We need the closed cup of a dust cap for a 91.5 mm pipe adapter. Heights are from its mouth.

- The adapter enters 45 mm and presses a 94.5 × 76.2 × 6.35 mm rubber ring, backed at 50.5. The ring must stay in when the cap is off.
- Two opposite levers, 12 mm thick, turn on 8 mm pins 52 mm from the axis, height 23.5. The body holds each pin by a pressed knurl at one end, 10 mm long and at least 8.04 mm across. Each works a cam of 8 mm radius, centred 3 mm off its pin, through the wall.
- The body stops each lever's flats: shut, 9.6 mm from the pin facing 130°; open, 7.3 mm facing -128° (from outward, positive toward the closed end).
- A 1.5 mm locking wire crosses each lever 60.8 mm out, height 22.5; its sprung leg presses at 64 mm.
- A 5 mm chain hook.

Liquid at 8.6 bar loads each cam with 3.9 kN. Caustic wash, salt air. 5,000 a year.

Ears, windows and a cup in one piece call for an investment casting, in 316 for the wash and salt. Slots, windows and the lug's 7 mm hole all open the same way, along the die's draw.

Each lever gets two ears 12.5 mm thick and 13 mm apart, so each ear takes half of the 3.9 kN: 1,965 / (8 × 12.5) = 20 MPa under the pin on average, and more next to the gap, where the pin bends. The pin and wire holes are drilled through both ears in line. The pin holes are then reamed to 8 H7, at most 8.015 mm, so the knurl bites by at least 0.025 mm; a drill alone can cut wider than 8.04 mm and leave the pin loose.

The socket is turned in one chucking: a 92.2 mm bore, then a groove 96 mm across and 7.14 mm wide, whose lip holds the rubber ring in. The floor is recessed 1.5 mm, so only the seat is faced.

The windows stop 8 mm short of the groove and need no seal. Their head and sill are the lever's two stops. The end wall is 4.5 mm; as a simply supported plate of 48 mm radius it sees 121 MPa at 8.6 bar. Between the end bands the wall thins to 2.4 mm to save mass.

CAD program (FreeCAD, mm):

```python
"""Body."""

import FreeCAD as App
import Part
from FreeCAD import Vector
from math import cos, radians, sin, sqrt, tan

BORE_D, LEAD_IN = 92.2, 1.5
SEAT_Z = 50.5  # so deep that the adapter's groove ends up just short of the pivots
GROOVE_D, GROOVE_W = 96, 7.14
BAND_R, WAIST_R = 52.25, 48.5
MOUTH_BAND_Z, END_BAND_Z, STEP = 7, 43, 6
RIM_Z, CROWN_Z = 54.5, 58
MOUTH_ROUND, RIM_ROUND, STEP_ROUND, ROOT_ROUND = 1.5, 3, 4, 1
END_WALL, FLOOR_R, RECESS = 4.5, 36, 1.5  # recessed floor inside the seat
RIB_W, RIB_ROUND = 8, 2
LUG_T, LUG_TOP, LUG_ROUND = 5.5, 73, 2.5
LUG_R, LUG_HOLE = 7.5, 7  # outline of the lug and its chain hole
EAR_Y, EAR_TIP, EAR_Z, EAR_H = 19, 64, 24, 43
EAR_SLOPE, EAR_TIP_R, EAR_ROUND = 46, 12, 2
EAR_GAP = 13
SILL_Z, LAND = 12.3, 1.2  # foot of the cam window, and the face at its head on which the arm closes
PIN_X, PIN_Z, PIN_HOLE, HOLE_CHAMFER = 52, 23.5, 8, 0.2
CLIP_X, CLIP_Z, CLIP_HOLE = 60.3, 22.5, 2.5
SWING = 100
BACK = 7.3
BACK_SLOPE = 28
NECK = (5.3, 17)
NECK_SLOPE = 40


def at(x, z):
    return Vector(x, 0, z)


def polar(r, angle):
    return at(r * cos(radians(angle)), r * sin(radians(angle)))


NECK_SIDE = at(*NECK).dot(polar(1, 90 + NECK_SLOPE))


def round_corners(points, corners):
    """The edges through the (x, z) points, with the corners rounded to the radii given by point."""
    edges, start = [], at(*points[0])
    for before, point, after in zip(points, points[1:], points[2:]):
        corner = at(*point)
        if point not in corners:
            edges.append(Part.makeLine(start, corner))
            start = corner
            continue
        radius = corners[point]
        back = (at(*before) - corner).normalize()
        ahead = (at(*after) - corner).normalize()
        half = back.getAngle(ahead) / 2
        first = corner + back * (radius / tan(half))
        middle = corner + (back + ahead).normalize() * (radius / sin(half) - radius)
        last = corner + ahead * (radius / tan(half))
        edges += [Part.makeLine(start, first), Part.Arc(first, middle, last).toShape()]
        start = last
    edges.append(Part.makeLine(start, at(*points[-1])))
    return edges


def meet(a, angle_a, b, angle_b):
    """The corner of two flats that lie a and b from the origin and face those angles."""
    return (polar(b, angle_a + 90) - polar(a, angle_b + 90)) * (1 / sin(radians(angle_b - angle_a)))


def domed(points, corners, rim_round):
    """A turned body with a section through the points, closed by an arc that leaves the first one level.

    The last point is the rim, where the arc comes down; it is rounded to rim_round.
    """
    top, rim = at(*points[0]), at(*points[-1])
    rise = top.z - rim.z
    dome_r = (rim.x ** 2 + rise ** 2) / (2 * rise)
    centre = at(0, top.z - dome_r)

    # the round touches the last flat and the dome from inside
    down = (at(*points[-2]) - rim).normalize()
    inward = at(down.z, -down.x)
    offset = rim + inward * rim_round - centre
    along = offset.dot(down)
    reach = -along - sqrt(along ** 2 - offset.dot(offset) + (dome_r - rim_round) ** 2)
    round_centre = rim + inward * rim_round + down * reach
    outward = (round_centre - centre).normalize()
    first = rim + down * reach
    middle = round_centre + (outward - inward).normalize() * rim_round
    last = round_centre + outward * rim_round
    dome_middle = centre + (outward + at(0, 1)).normalize() * dome_r

    edges = round_corners([*points[:-1], (first.x, first.z)], corners)
    edges.append(Part.Arc(first, middle, last).toShape())
    edges.append(Part.Arc(last, dome_middle, top).toShape())
    return Part.Face(Part.Wire(edges)).revolve(Vector(0, 0, 0), Vector(0, 0, 1), 360)


def join(a, b, radius):
    """Fuses two bodies and rounds the edges along which they meet."""

    def on_both(edge):
        middle = Part.Vertex(edge.valueAt((edge.FirstParameter + edge.LastParameter) / 2))
        return all(body.distToShape(middle)[0] < 1e-3 for body in (a, b))

    joined = a.fuse(b).removeSplitter()
    return joined.makeFillet(radius, [e for e in joined.Edges if on_both(e)])


def make_shell():
    """The cast outside of the body, with ears, ribs, lug and windows."""
    apex = EAR_TIP + EAR_TIP_R * (1 / sin(radians(EAR_SLOPE)) - 1)
    root, low, high = apex - EAR_H / 2 / tan(radians(EAR_SLOPE)), EAR_Z - EAR_H / 2, EAR_Z + EAR_H / 2
    steps = [(BAND_R, MOUTH_BAND_Z), (WAIST_R, MOUTH_BAND_Z + STEP), (WAIST_R, END_BAND_Z - STEP), (BAND_R, END_BAND_Z)]
    sill, head, out = (BACK, -BACK_SLOPE - SWING), (NECK_SIDE, 90 + NECK_SLOPE), (apex - PIN_X, 0)
    window = [at(PIN_X, PIN_Z) + p for p in (
        meet(PIN_Z - SILL_Z, -90, *sill), meet(*sill, *out), meet(*out, *head), meet(*head, BAND_R - LAND - PIN_X, 0))]

    x, lug_low, lug_high = -LUG_T / 2, LUG_TOP - 3 * LUG_R, LUG_TOP - LUG_R
    a, b = Vector(x, -LUG_R, lug_low), Vector(x, LUG_R, lug_low)
    c, d = Vector(x, LUG_R, lug_high), Vector(x, -LUG_R, lug_high)
    lug = Part.Face(Part.Wire([
        Part.Arc(a, Vector(x, 0, lug_low - LUG_R), b).toShape(),
        Part.makeLine(b, c),
        Part.Arc(c, Vector(x, 0, LUG_TOP), d).toShape(),
        Part.makeLine(d, a),
    ])).extrude(Vector(LUG_T, 0, 0))
    lug = lug.makeFillet(LUG_ROUND, [e for e in lug.Edges if abs(e.CenterOfMass.x) > LUG_T / 4])

    outline = round_corners(
        [(root, low), (apex, EAR_Z), (root, high), (-root, high), (-apex, EAR_Z), (-root, low), (root, low)],
        {(apex, EAR_Z): EAR_TIP_R, (-apex, EAR_Z): EAR_TIP_R},
    )
    ears = Part.Face(Part.Wire(outline)).translated(Vector(0, -EAR_Y, 0)).extrude(Vector(0, 2 * EAR_Y, 0))
    ears = ears.makeFillet(EAR_ROUND, [
        e for e in ears.Edges if abs(e.CenterOfMass.y) > EAR_Y / 2 and abs(e.CenterOfMass.x) > root])

    wall = domed(
        [(0, CROWN_Z), (0, 0), (BAND_R, 0), *steps, (BAND_R, RIM_Z)],
        {(BAND_R, 0): MOUTH_ROUND, **{p: STEP_ROUND for p in steps}},
        RIM_ROUND,
    )
    shell = join(ears, wall, ROOT_ROUND)
    shell = join(shell, lug, ROOT_ROUND)

    foot = Vector(0, 0, low)
    ribs = Part.makeBox(RIB_W, 3 * BAND_R, EAR_H, Vector(-RIB_W / 2, -1.5 * BAND_R, low))
    ribs = ribs.common(Part.makeCylinder(BAND_R, EAR_H, foot))
    ribs = ribs.makeFillet(RIB_ROUND, [e for e in ribs.Edges if abs(e.CenterOfMass.z - EAR_Z) < 1])
    # turned so that the seam of the waist lies inside a rib
    waist = Part.makeCylinder(WAIST_R, EAR_H, foot).rotated(Vector(0, 0, 0), Vector(0, 0, 1), 90)
    shell = shell.fuse(join(ribs, waist, ROOT_ROUND))

    # chain hole
    chain_hole = Part.makeCylinder(LUG_HOLE / 2, 2 * LUG_T, Vector(-LUG_T, 0, LUG_TOP - LUG_R), Vector(1, 0, 0))
    # slots between the ears
    slots = Part.makeBox(3 * EAR_TIP, EAR_GAP, RIM_Z, Vector(-1.5 * EAR_TIP, -EAR_GAP / 2, PIN_Z))
    slots = slots.cut(Part.makeCylinder(BAND_R, RIM_Z, Vector(0, 0, PIN_Z)))
    # cam windows: the arm's back opens onto the sloping sill, its neck closes on the head
    corners = window + [at(-p.x, p.z) for p in reversed(window)]
    windows = Part.Face(Part.makePolygon(corners + corners[:1]))
    windows = windows.translated(Vector(0, -EAR_GAP / 2, 0)).extrude(Vector(0, EAR_GAP, 0))
    return shell.cut(chain_hole).cut(slots).cut(windows)


def make_socket(wall):
    """The room inside the body: the wall's (r, z) from the mouth to the seat, then the cast floor."""
    corner = (FLOOR_R - RECESS, SEAT_Z + RECESS)
    return domed([(0, CROWN_Z - END_WALL), (0, 0), *wall, (FLOOR_R, SEAT_Z), corner], {}, STEP_ROUND)


bore, groove, lip = BORE_D / 2, GROOVE_D / 2, SEAT_Z - GROOVE_W
shell = make_shell()
socket = make_socket([(bore + LEAD_IN, 0), (bore, LEAD_IN), (bore, lip), (groove, lip), (groove, SEAT_Z)])
body = shell.cut(socket)
for x, z, diameter in (
    (PIN_X, PIN_Z, PIN_HOLE),
    (-PIN_X, PIN_Z, PIN_HOLE),
    (CLIP_X, CLIP_Z, CLIP_HOLE),
    (-CLIP_X, CLIP_Z, CLIP_HOLE),
):
    body = body.cut(Part.makeCylinder(diameter / 2, 2 * EAR_Y, Vector(x, -EAR_Y, z), Vector(0, 1, 0)))
    sink = diameter / 2 + HOLE_CHAMFER
    for side in (1, -1):
        body = body.cut(Part.makeCone(sink, 0, sink, Vector(x, -side * EAR_Y, z), Vector(0, side, 0)))

merged = body.removeSplitter()
result = merged if merged.isValid() else body
Part.show(result)
```
